A drilling rig's boom hangs on a welded nose, and this piece closes that nose crosswise. Heights are from the deck's top face.

- Two upright webs stand 160 apart, inside faces.
- Two level plates between them end against this piece's front: the lower at 60 to 80, the upper at 345 to 365.
- A bent sheet meets its rear face near the top and closes the space behind, down to the deck.
- With the boom swung aside, the level plates push sideways in opposite directions, with 50 kN each.

The space between the level plates and the space behind are otherwise sealed. Below the lower plate the nose is open in front. Air must be able to escape from both spaces during welding and painting. We build 40 a year.

This is a shear panel. It ties the two level plates to the webs and the deck, so it fills the whole gap: 160 wide and 365 high, from the deck to the upper plate's top.

I cut it by laser from 15 mm S355. At a vent hole the section is 144 x 15 mm, and 50 kN gives 23 MPa of shear. The thickness also suits heavy fillet welds to the webs, the deck and the level plates. Only the upper plate's top lies flush with this piece's top edge, so that seam is bevelled instead.

Two 16 mm holes lie on the centre line. The one at 110 joins the space between the plates to the space behind. The one at 25 opens that rear space to the free gap under the lower plate. Air from both spaces thus leaves by one path, and no outer wall needs a hole.

The model, in build123d:

```python
"""Nose bulkhead. Behind both level plates, down to the deck.
Drawn flat: y is the height, with the deck's top face at y = 680, and the front face lies on z = 0."""

import math
from build123d import *

PLATE = 15  # this piece's thickness
DECK_Z = 680
WEB_GAP = 160
NOSE_PLATE_T = 20
NOSE_PLATE_ZS = (750, 1035)
NOSE_VENT = 16
NOSE_VENT_ZS = (705, 790)


def outline(corners):
    """A face through corners (x, y) or (x, y, radius)."""
    points, arcs, ends = [Vector(c[0], c[1]) for c in corners], [], []
    for k, (corner, p) in enumerate(zip(corners, points)):
        r = corner[2] if len(corner) > 2 else 0
        back, on = (points[k - 1] - p).normalized(), (points[(k + 1) % len(points)] - p).normalized()
        half = math.radians(back.get_angle(on)) / 2
        reach = r / math.tan(half) if r else 0
        ends.append((p + back * reach, p + on * reach))
        if r:
            arcs.append(Edge.make_three_point_arc(ends[-1][0], p + (back + on).normalized() * (r / math.sin(half) - r), ends[-1][1]))
    lines = [Edge.make_line(a[1], b[0]) for a, b in zip(ends, ends[1:] + ends[:1]) if (a[1] - b[0]).length > 1e-6]
    face = Face(Wire(arcs + lines))
    return face if face.normal_at().Z > 0 else -face


def oblong(xs, ys, r=0):
    return outline([(xs[0], ys[0], r), (xs[1], ys[0], r), (xs[1], ys[1], r), (xs[0], ys[1], r)])


def span(size, middle=0):
    return middle - size / 2, middle + size / 2


def holes(d, points):
    """Round holes in the sketch at hand."""
    with Locations(*points):
        Circle(d / 2, mode=Mode.SUBTRACT)


with BuildPart() as plate:
    with BuildSketch():
        add(oblong(span(WEB_GAP), (DECK_Z, NOSE_PLATE_ZS[1] + NOSE_PLATE_T / 2)))
        holes(NOSE_VENT, [(0, z) for z in NOSE_VENT_ZS])
    extrude(amount=PLATE)

result = plate.part
```
